- Upper half of a spice mill's round catch cup; it locks the cup to the mill. z = 0 is its lower edge, at the cup's widest line.
- Mill body above: a 33.4 mm stub ending at z = 13, and a stop face at z = 18.5 out to radius 18.5. Four ramps on the stub reach radius 17.8 and rise with a lead of 8 mm. Their bearing flanks, leaning 15°, pass z = 16.2 at mid-length. The gaps between them are 34° or more.
- Lower half: 49.6 mm across at the joint, with a lip of radius 23.2, tapering to 23.0 at z = 4.2, that enters this part.
- Load: 3 N m of hand twist, about 350 N of pull on the ramps.
- Ground spice falls through, and its dust must stay in.
- Raised ornament in antique brass; four die slides at most; no budget for machining.
- 100,000 a year.

With no machining, every fit must come straight from the die, so this is a zinc die casting. It opens downward to its widest line, which lets the inner core out.

Four lugs stand in the 36 mm neck, each 26° long so that it passes the 34° gaps. They reach in to radius 16.9 and overlap the ramps by 0.9 mm. Together they bear on about 28 mm², so 350 N is 12 MPa. The two cores meet at the lugs, which leaves no undercut.

The seat lies 1 mm down in the mouth. The body's edge sinks into it, and that overlap keeps dust in without a gasket.

At the lower edge a pocket, radius 23.3 and 4.2 mm deep, takes the other half's lip with 0.1 mm all round for food-grade epoxy.

The outside is a sphere of 24.8 mm radius under a plain collar, and the wall thins from about 1.8 mm just above the pocket to 1.2 mm near the collar. Vines and a rope band are low and rounded, so the slides can draw off them.

The model, in FreeCAD:

```python
"""Cup shoulder."""

import FreeCAD as App
import Part
from FreeCAD import Vector
from math import asin, copysign, cos, degrees, pi, radians, sin, sqrt, tan

CUP_R = 24.8
CUP_WALL = 1.2
SHOULDER_H, COLLAR_Z, COLLAR_FOOT_R, COLLAR_TOP_R, COLLAR_ARC_R, COLLAR_ROUND = 19.5, 14.8, 20.4, 19.7, 20, 0.7
CUP_SEAT_R = 23.3
CUP_SEAT_H = 4.2
CUP_SEAT_TAPER = 0.2
MOUTH_R, MOUTH_DEPTH = 18.8, 1
NECK_R, NECK_Z, STUB_R, STUB_L, LOCK_PLAY = 18, 13.5, 16.7, 5.5, 0.2
LUGS, LUG_LEAD, LUG_Z, LUG_T, LUG_FLANK, LUG_ARC = 4, 8, 3.2, 1.5, 15, 26
SEAT_Z = SHOULDER_H - MOUTH_DEPTH
BODY_ANGLE = 3
SHOULDER_ANGLE = -15
RELIEF = 0.26  # height of a stroke over its width
CUP_ROUND = 144
VINES = 8
ROPE_STRANDS = 96
GRAIN_R = 0.55
ROPE = [(1, 0, 0.2, 1.3, 2.8)]
RIM_Z, RIM_R, RIM_H = 3.3, 0.4, 0.2  # a plain bead borders the rope, this far above the cup's seam
VINE = [  # one repeat on the cup's shoulder
    (1.2, -8.4, 11, -4.6, 13, 0.2, 13.7, 5, 12.9, 8.7, 10.6, 11.6, 7.5, 14.6, 5.3, 19.7, 4.1, 24, 5.1, 25.7, 7.5, 26, 10.1),
    (0.9, -1.4, 5.5, -2.1, 6.8, -1.7, 8.3), (0.9, 9.2, 8.4, 9.9, 6.4, 9.9, 3.6), (1, 8.3, 3.5, 8.8, 6.4),  # stems and bud
    (1.2, -1.1, 8.2, -0.3, 10), (1.2, -1.2, 10.3, -1.9, 12.4), (1.1, -0.1, 10.4, 0.2, 12.7), (1.3, 0.8, 9.9, 2.4, 12.1),  # flower
    (1.3, -2, 9.9, -4.6, 11.1), (1.2, -2.5, 8.6, -5.1, 8.9), (1.1, 0.5, 9, 3, 9.2), (1, -0.1, 7.8, 1.7, 7.6, 2.7, 5.5),
    (1.4, -0.8, 7, 1.1, 5.2), (1.3, 5.6, 9, 5.6, 11.4), (1, 4.2, 7.8, 6.7, 8.2), (0.9, 3.4, 5.7, 6.2, 7.1),
    (0.8, 3.4, 12.2, 4.1, 8.8), (0.8, -5, 10.8, -7.1, 9.4),  # leaves
]
VINE_GRAINS = [(6.9, 13.8), (8.2, 13.8), (9.5, 13.8), (10.8, 13.8), (8.4, 12.7), (9.7, 12.7), (11.3, 4), (12.6, 4), (13.9, 4), (11.8, 5.1)]
ORIGIN, UP = Vector(0, 0, 0), Vector(0, 0, 1)


def grains(places):
    return [(0.8, u - GRAIN_R, v, u + GRAIN_R, v) for u, v in places]


def relief(strokes, repeats, turn, ground, centre=None):
    """Rounded strokes round a cylinder, or round a sphere about z = centre; u = 0 lies toward -y.
    Long ones are vines and short ones petals. They are low enough to draw from four die slides."""
    def wrap(point, lift):
        r = sqrt((ground + lift) ** 2 - (0 if centre is None else point.y - centre) ** 2)
        return Vector(*polar(r, 360 * point.x / turn - 90), point.y)

    def bead(width, *p):
        curve = Part.BSplineCurve()
        curve.interpolate([Vector(u, v, 0) for u, v in zip(p[::2], p[1::2])])
        path = curve.toShape()
        length = path.Length
        steps, taper, sections = 2 * round(2 + length / 3), min(0.5, 1.5 * width / length), []
        for t in (k / steps for k in range(steps + 1)):
            size = width * sin(pi / 2 * min(1, t / taper, (1 - t) / taper)) ** 0.7
            along = curve.parameterAtDistance(length * t, curve.FirstParameter)
            point = path.valueAt(along)
            side = path.tangentAt(along).cross(Vector(0, 0, size / 2 + 0.1))
            left, right = wrap(point + side, -0.15), wrap(point - side, -0.15)
            crest = wrap(point, size * (RELIEF + 0.1 / width) - 0.1)
            sections.append(Part.Wire(
                [Part.Arc(left, crest, right).toShape(), Part.LineSegment(right, left).toShape()]))
        return Part.makeLoft(sections, True, False, False, 8)

    turns = [360 * k / repeats for k in range(repeats)]
    return [solid.rotated(ORIGIN, UP, angle) for solid in [bead(*stroke) for stroke in strokes] for angle in turns]


def polar(r, angle):
    return r * cos(radians(angle)), r * sin(radians(angle))


def lock_thread(inner, outer, side, arc):
    """An arc of the twist lock's helix, centred on +x, above (side 1) or below (side -1) the flank that bears at z = 0."""
    middle, lean, rise = (NECK_R + STUB_R) / 2, tan(radians(LUG_FLANK)), LUG_LEAD * arc / 360
    corners = ([Vector(r, 0, (middle - r) * lean) for r in (inner, outer)]
               + [Vector(r, 0, side * LUG_T + (r - middle) * lean) for r in (outer, inner)])
    profile = Part.makePolygon(corners + corners[:1])
    helix = Part.Wire(Part.makeHelix(LUG_LEAD, rise, middle))
    thread = helix.makePipeShell([profile], True, True)
    return thread.rotated(ORIGIN, UP, -arc / 2).translated(Vector(0, 0, -rise / 2))


def radius_arc(start, end, radius):
    """An arc in the XZ plane that bulges to the left of its way, or to the right if the radius is negative."""
    chord = end - start
    sagitta = abs(radius) - sqrt(radius**2 - (chord.Length / 2) ** 2)
    left = Vector(-chord.z, 0, chord.x).normalize()
    return Part.Arc(start, (start + end) * 0.5 + left * copysign(sagitta, radius), end).toShape()


def join_apart(body, solids):
    """Join solids that stand clear of one another to a body, as one group, so that only the body is met with them."""
    pieces, _ = body.generalFuse([Part.makeCompound(solids)])
    sides = {}
    for piece in pieces.Solids:
        for face in piece.Faces:
            sides.setdefault(face.hashCode(), []).append(face)
    # a face between two pieces lies inside, the others are the skin
    return Part.Solid(Part.Shell([faces[0] for faces in sides.values() if len(faces) == 1]))


inner, lug_z, seat_top_r = CUP_R - CUP_WALL, SEAT_Z - STUB_L + LUG_Z, CUP_SEAT_R - CUP_SEAT_TAPER
cup_foot, neck = Vector(CUP_R, 0, 0), Vector(sqrt(CUP_R**2 - COLLAR_Z**2), 0, COLLAR_Z)
collar_foot, collar_top = Vector(COLLAR_FOOT_R, 0, COLLAR_Z), Vector(COLLAR_TOP_R, 0, SHOULDER_H)
run_out, belly = Vector(sqrt(inner**2 - NECK_Z**2), 0, NECK_Z), Vector(seat_top_r - 0.5, 0, CUP_SEAT_H)
ornament = relief(VINE + grains(VINE_GRAINS), VINES, CUP_ROUND, CUP_R, 0) + relief(ROPE, ROPE_STRANDS, CUP_ROUND, CUP_R, 0)
lug = lock_thread(STUB_R + LOCK_PLAY, NECK_R + 0.4, 1, LUG_ARC).translated(Vector(0, 0, lug_z))

seat = Part.makePolygon([belly, Vector(seat_top_r, 0, CUP_SEAT_H), Vector(CUP_SEAT_R, 0, 0), cup_foot])
mouth = Part.makePolygon([
    collar_top,
    Vector(MOUTH_R, 0, SHOULDER_H),
    Vector(MOUTH_R, 0, SEAT_Z),
    Vector(NECK_R + 0.08, 0, SEAT_Z),
    Vector(NECK_R, 0, lug_z + LUG_T / 2),
    Vector(NECK_R + 0.2, 0, NECK_Z),
    run_out,
])
outline = Part.Wire(
    seat.Edges
    + [radius_arc(cup_foot, neck, -CUP_R),
       Part.LineSegment(neck, collar_foot).toShape(),
       radius_arc(collar_foot, collar_top, COLLAR_ARC_R)]
    + mouth.Edges
    + [radius_arc(run_out, belly, inner)]
)

# the section is rounded as a bar 1 mm thick, whose face at y = 0 is then revolved
bar = Part.Face(outline).extrude(Vector(0, 1, 0))
for corner, radius in (collar_top, COLLAR_ROUND), (collar_foot, 0.25), (run_out, 0.6):
    middle = corner + Vector(0, 0.5, 0)
    bar = bar.makeFillet(radius, [e for e in bar.Edges if e.CenterOfMass.distanceToPoint(middle) < 1e-4])
rim_x, rim_z = polar(CUP_R - RIM_R + RIM_H, degrees(asin(RIM_Z / CUP_R)))
rim = Vector(rim_x, 0, rim_z)
bead = Part.makeCylinder(RIM_R, 1, rim, Vector(0, 1, 0)).rotated(rim, Vector(0, 1, 0), 180)  # its seam lies in the wall
bar = bar.fuse(bead).removeSplitter()
section = Part.Face(min(bar.Faces, key=lambda face: face.CenterOfMass.y).OuterWire)

shoulder = Part.Solid(section.revolve(ORIGIN, UP, 360).Shells[0])
shoulder = shoulder.fuse([lug.rotated(ORIGIN, UP, BODY_ANGLE - SHOULDER_ANGLE + 360 * k / LUGS) for k in range(LUGS)])

result = join_apart(shoulder, ornament)
Part.show(result)
```
